Two hundred of these a year, please, one for each robot. The part travels round with the turret and, at either end of the swivel range, strikes a lever in the base.

It hangs in a reamed Ø22 hole through an iron plate 20 mm thick. Take the plate's underside as datum. On the plate's top lies the turret, with a recess Ø27 × 4.2 over the hole.

The lever's top edge lies 2 mm below the underside. When struck, the lever leans away by up to 12°. Fixed abutments stand 24 mm below the underside, and the part must pass over them, as well as over the lever's buffers, which rise to 19 mm below it.

A full-speed stop brings 15 kN sideways. It is rare, but nothing may bend or work loose. The room below the plate is closed against dust.

The strike bends the pin where it leaves the plate, so the nose should be short and loaded high up. It reaches 13 mm below the plate, which overlaps the lever by 11 and stays 6 clear of the rising buffers.

The nose tapers by 12° a side, the angle to which the lever leans. The leaning lever thus bears close under the plate and not on the tip. Even at the tip, 15,000 × 13 / (π × 22³ / 32) gives only 187 MPa.

The pin is turned from 42CrMo4, hardened to 42 HRC against dents from the lever, ground and blackened. Its shank is Ø21.98, a close slide in the reamed hole. No grinding wheel can make a sharp corner between shank and head, and a radius left there of only 0.4 would hold the head 0.3 mm off the plate, more than the turret's recess has to spare. The shank therefore has an undercut right under the head, 2 mm wide and 0.3 deep. Its corners are rounded to 0.3, which stays within the shank's diameter and so clear of the hole's edge.

A head, Ø26 × 4, rests on the plate and lies in the turret's recess with 0.2 mm to spare. The turret shuts it in, so the pin needs no thread or circlip that a blow could loosen.

CAD program (build123d, mm):

```python
"""Stop pin. z = 0 lies under its head, on the plate's top, 20 mm above the brief's datum; the nose points to -z."""

import math
from types import SimpleNamespace as Sizes
from build123d import *

LEAD = 0.5  # lead-in chamfer on seats and spigots
CLOSE_FIT = 0.02  # the shank's clearance in its reamed hole
FLAT = 0.5
RIM_Z = 206
LEVER = Sizes(x=(124, 152), z=95, half=11, foot=30, buffers=45, length=89, blend=8, swing=12)  # J1 stop lever; buffers and length from its pivot
TABLE_Z = (186, RIM_Z)
STOP_PIN = Sizes(d=22, head=(26, 4), nose=13, x=-129)  # meets the stop lever 0.6 degrees past the range
UNDERCUT = Sizes(wide=2, deep=0.3)  # under the head, where the grinding wheel runs out; its corners are rounded to its depth


def cut(holes):
    """Takes a piece's holes and seats out of the part that is being built."""
    for group in holes.values():
        add(group.solids(), mode=Mode.SUBTRACT)


def face_of(points):
    return Face(Wire.make_polygon(points))


def turned(outline):
    return Solid.revolve(face_of([(r, 0, z) for r, z in outline]), 360, Axis.Z)


def section(*corners, lead=LEAD):
    """The half section of a turned piece from its corners (diameter, z), given anticlockwise; square outer corners get the lead-in chamfer."""
    points, out = [Vector(d / 2, z) for d, z in corners], []
    for before, here, after in zip(points[-1:] + points, points, points[1:] + points[:1]):
        a, b = (here - before).normalized(), (after - here).normalized()
        size = min(lead, (here - before).length / 3, (after - here).length / 3)
        out += [here - a * size, here + b * size] if here.X > 0 and a.cross(b).Z > 0.99 else [here]
    return [(round(p.X, 3), round(p.Y, 3)) for p in out]


def brick(x, y, z):
    return Solid.make_box(x[1] - x[0], y[1] - y[0], z[1] - z[0], Plane((x[0], y[0], z[0])))


TABLE_THICK = TABLE_Z[1] - TABLE_Z[0]
STOP_SHANK, STOP_END = STOP_PIN.d - CLOSE_FIT, -TABLE_THICK - STOP_PIN.nose
STOP_TIP = STOP_SHANK - 2 * STOP_PIN.nose * math.tan(math.radians(LEVER.swing))
STOP_NECK = STOP_SHANK - 2 * UNDERCUT.deep
NECK_CORNERS = [(STOP_NECK, UNDERCUT.deep - UNDERCUT.wide), (STOP_NECK, 0)]
STOP_PIN_SECTION = section((0, STOP_END), (STOP_TIP, STOP_END), (STOP_SHANK, -TABLE_THICK), (STOP_SHANK, -UNDERCUT.wide), *NECK_CORNERS, (STOP_PIN.head[0], 0), STOP_PIN.head, (0, STOP_PIN.head[1]))
half_section = STOP_PIN_SECTION
holes = None
flats = ()
grooves = ()

with BuildPart() as piece:
    with BuildSketch(Plane.XZ) as outline:
        Polygon(*half_section, align=None)
        for d, z in NECK_CORNERS:
            fillet(outline.vertices().sort_by_distance((d / 2, z))[0], UNDERCUT.deep)
    revolve(axis=Axis.Z)
    for d, z0, z1 in flats:
        add(brick((d / 2 - FLAT, d), (-d, d), (z0, z1)), mode=Mode.SUBTRACT)
    for corners in grooves:
        add(turned([(d / 2, z) for d, z in corners]), mode=Mode.SUBTRACT)
    cut(holes or {})

result = piece.part
```
